We need a small door in the front of a serving robot's tower, through which a technician reaches the circuit board under the screen. Heights count from the floor, distances from the tower's upright axis. The opening runs from 999.4 to 1,063 mm high and 80.6 mm to each side, with 18.6 mm corners below; the screen's cover closes it above. The tower's round face has a radius of 241 mm at 1,005 mm and 234 mm at 1,050 mm, and the door should carry it on without visible screws.

Screws can come from behind, through the inner wall, at 68 mm to each side and 1,030 mm high, where that wall's seat is about 203 mm ahead of the axis. A steel strap, 105 mm wide, rises from 1,006 mm high and passes 4 to 14 mm behind the door. The board, 50 mm wide, stands upright behind the strap, 952 to 1,032 mm high and 215 mm ahead of the axis. People will push on it with a flat hand. Yearly need: 2,000.

The door continues a double-curved painted face, so it is moulded in ABS with a 3 mm wall and painted like the tower. Its outline follows the opening, lowered as asked below, with a gap of 0.6 mm at the sides and below. Under the screen's cover the drafted edges leave about 0.4 mm in the middle and 0.8 mm at the ends. That is wide enough for paint and moulding scatter.

Four hollow bosses, 7 mm across, reach back from the face to the inner wall. Tapping screws driven from inside the tower pull on them, so the front stays plain. They sit 68 mm out, close to the door's ends, at 980 and 1,030 mm high, which keeps the corners from standing off.

Between them the shell would give under a hand and load the bosses. Two upright ribs, 1.6 mm thick and 48 mm to each side, therefore end 0.6 mm short of the steel strap. They don't touch in normal use, so they can't push the door out of line, but a push soon rests on steel. At 48 mm they still land within the strap's half width of 52.5 mm. They run from 970 to 1,051 mm high, because the shell would give between the lower bosses too. Below the strap they come to rest on the two steel tubes that carry it, which stand 27.5 to 52.5 mm to each side with their faces 2.6 mm behind the ribs.

A door for the opening in the brief would hardly open a way to the board. The strap covers all that lies above 1,006 mm and that opening starts at 999.4 mm, so only 7 mm of the board's 80 mm would lie free. The door therefore runs 35 mm further down, to 965 mm. The designer of the tower's face is asked to lower the opening's bottom edge by 35 mm too, to 964.4 mm, which frees about 42 mm for fingers. The designer of the inner wall is asked for two more screw holes like the first, 68 mm to each side and 980 mm high, with their seats about 210 mm ahead of the axis. The door doesn't fit the shorter opening, so all three pieces must change together.

The part in build123d (millimetres):

```python
"""Hatch."""

from functools import cache
from math import atan2, cos, degrees, radians, sin, tan
from build123d import *

WALL = 3
THIN = 2.5
DRAFT = 1
FINE_DRAFT = 0.6
SEAM = 0.3
BOSS_D, PILOT_D = 7, 2.8  # for 3.5 tapping screws
CASTER_H = 78
BOTTOM_T = 8
COVER_T = 5
WAIST_T = 8
POST_L = 98
COLUMN_L = 226
BOTTOM_Z = CASTER_H
FLOOR_Z = BOTTOM_Z + BOTTOM_T
COVER_Z = FLOOR_Z + POST_L
SHELF_Z = COVER_Z + COVER_T
WAIST_PLATE_Z = SHELF_Z + COLUMN_L
FOOT_Z = WAIST_PLATE_Z + WAIST_T
SHEET_T = 2
EGG = [(150, 462), (167, 476), (193, 505), (210, 530), (226, 568), (237, 615), (246, 700), (250, 830), (246, 950), (241, 1005), (234, 1050),
       (223, 1100), (214, 1127), (200, 1150), (178, 1170), (150, 1182), (115, 1190), (60, 1197), (6, 1200)]
TUNNEL = [(-20, 513), (0, 514), (60, 519), (110, 530), (145, 546), (166, 567), (181, 592), (200, 655), (207, 720), (209, 810), (208, 900), (203, 980),
          (193, 1047), (179, 1102), (155, 1140), (118, 1163), (60, 1175), (0, 1179), (-20, 1180)]
SCREW_WELL = 4.5
HEAD_Z = 1063
HATCH_HALF, HATCH_Z, HATCH_R = 80, 965, 18  # low enough to reach the board under the steel strap
HATCH_SCREW_X = 68
HATCH_SCREW_ZS = (980, 1030)
HATCH_RIB_X, HATCH_RIB_Z, HATCH_RIB_H = 48, 1010.5, 81
SCREEN_Y = 186
TUBE_H = 15
UPRIGHT_Y = 222
UPRIGHT = [(22, FOOT_Z + TUBE_H / 2), (105, FOOT_Z + TUBE_H / 2), (UPRIGHT_Y, 625), (UPRIGHT_Y, 962), (212, 1045)]
AHEAD = (0, -1, 0)


def front(x, reach, z):
    """The plane that faces forward, so far ahead of the axis."""
    return Plane((x, -reach, z), (1, 0, 0), AHEAD)


UPRIGHT_LEAN = degrees(atan2(UPRIGHT[-2][0] - UPRIGHT[-1][0], UPRIGHT[-1][1] - UPRIGHT[-2][1]))


def upright_top(x, drop, out):
    """The plane on the leaning top of a tube that carries the steel strap, so far down from its tip and out from its middle."""
    way = Vector(0, -cos(radians(UPRIGHT_LEAN)), sin(radians(UPRIGHT_LEAN)))
    tip = Plane((x, -UPRIGHT[-1][0], UPRIGHT[-1][1]), (1, 0, 0), way)
    return Plane(tip.from_local_coords((0, -drop, out)), (1, 0, 0), way)


def slope(length, angle):
    return length * tan(radians(angle))


def peg(plane, d, start, end, angle=-FINE_DRAFT):
    """A round peg that is d across on the plane and widens by the angle along its normal."""
    return Solid.make_cone(d / 2 + slope(start, angle), d / 2 + slope(end, angle), end - start, plane.offset(start))


def drawn(plane, outline, start, end, angle=-DRAFT):
    """A drafted prism. outline(grow) gives its section; it widens by the angle along the plane's normal."""
    return Solid.make_loft([plane.offset(h) * outline(slope(h, angle)) for h in (start, end)], ruled=True)


def oblong(w, h, r):
    def outline(grow):
        with BuildSketch() as sketch:
            RectangleRounded(w + 2 * grow, h + 2 * grow, r + grow)
        return sketch.wire()
    return outline


def meridian(points, inset=0):
    """A smooth line ahead of the axis through (reach, height) points, moved toward the axis by inset."""
    line = Edge.make_spline([Vector(0, -reach, z) for reach, z in points])
    steps = [k / (3 * len(points)) for k in range(3 * len(points) + 1)]
    return Edge.make_spline([line @ t + (line % t).cross(Vector(1, 0, 0)) * inset for t in steps])


def turned(line):
    with BuildPart() as body:
        foot, head = Vector(0, 0, (line @ 0).Z), Vector(0, 0, (line @ 1).Z)
        revolve(Face(Wire([*line.edges(), *Wire.make_polygon([line @ 1, head, foot, line @ 0], close=False).edges()])).rotate(Axis.Z, 180), Axis.Z)
    return body.part


@cache
def egg(inset=0):
    return turned(meridian(EGG, inset))


@cache
def tunnel_points():
    line = meridian(TUNNEL)
    return [(line @ (k / 2000), line % (k / 2000)) for k in range(2001)]


def on_tunnel(x, z):
    """The plane that touches the inner wall's rear face at that height, looking toward the axis."""
    point, way = min(tunnel_points(), key=lambda p: abs(p[0].Z - z))
    return Plane(point + Vector(x, 0, 0), (1, 0, 0), way.cross(Vector(1, 0, 0)))


def tunnel_reach(z):
    return round(-on_tunnel(0, z).origin.Y, 1)


def opening(half, z, r, back, grow=0):
    """A round-cornered gap in the front skin, open upward from z."""
    tall = 200
    return drawn(front(0, SCREEN_Y + 40, z + tall / 2), oblong(2 * (half + grow), tall + 2 * grow, r + grow), back - grow - SCREEN_Y - 40, 90, FINE_DRAFT)


def add_bosses(planes, body, length=40):
    """Screw bosses that run from their ends, on the planes, into the wall of that body."""
    add([peg(p, BOSS_D, 0, length, FINE_DRAFT) & body(WALL / 2) for p in planes])
    add([peg(p, PILOT_D, -1, length) & body(WALL + 0.2) for p in planes], mode=Mode.SUBTRACT)


def screw_seat(x, z):
    """The floor of a screw's well in the inner wall."""
    return front(x, tunnel_reach(z) + SCREW_WELL, z)


def hatch_seats():
    return [screw_seat(x, z) for z in HATCH_SCREW_ZS for x in (-HATCH_SCREW_X, HATCH_SCREW_X)]


with BuildPart() as hatch:
    add(opening(HATCH_HALF, HATCH_Z, HATCH_R, 150))
    split(bisect_by=Plane((0, -SCREEN_Y - 40, HEAD_Z - 2 * SEAM), z_dir=(0, slope(1, DRAFT), 1)), keep=Keep.BOTTOM)
    add(egg(), mode=Mode.INTERSECT)
    add(egg(WALL), mode=Mode.SUBTRACT)
    add_bosses([p.offset(THIN) for p in hatch_seats()], egg)
    # Two ribs come to rest on the steel strap, and below it on its tubes, when a hand pushes
    ribs = [drawn(front(s * HATCH_RIB_X, UPRIGHT_Y, HATCH_RIB_Z), oblong(1.6, HATCH_RIB_H, 0.5), -5, 30, FINE_DRAFT) & egg(WALL / 2) for s in (-1, 1)]
    add([rib.solid().split(upright_top(0, 0, TUBE_H / 2 + SHEET_T + 2 * SEAM)) for rib in ribs])

result = hatch.part
```
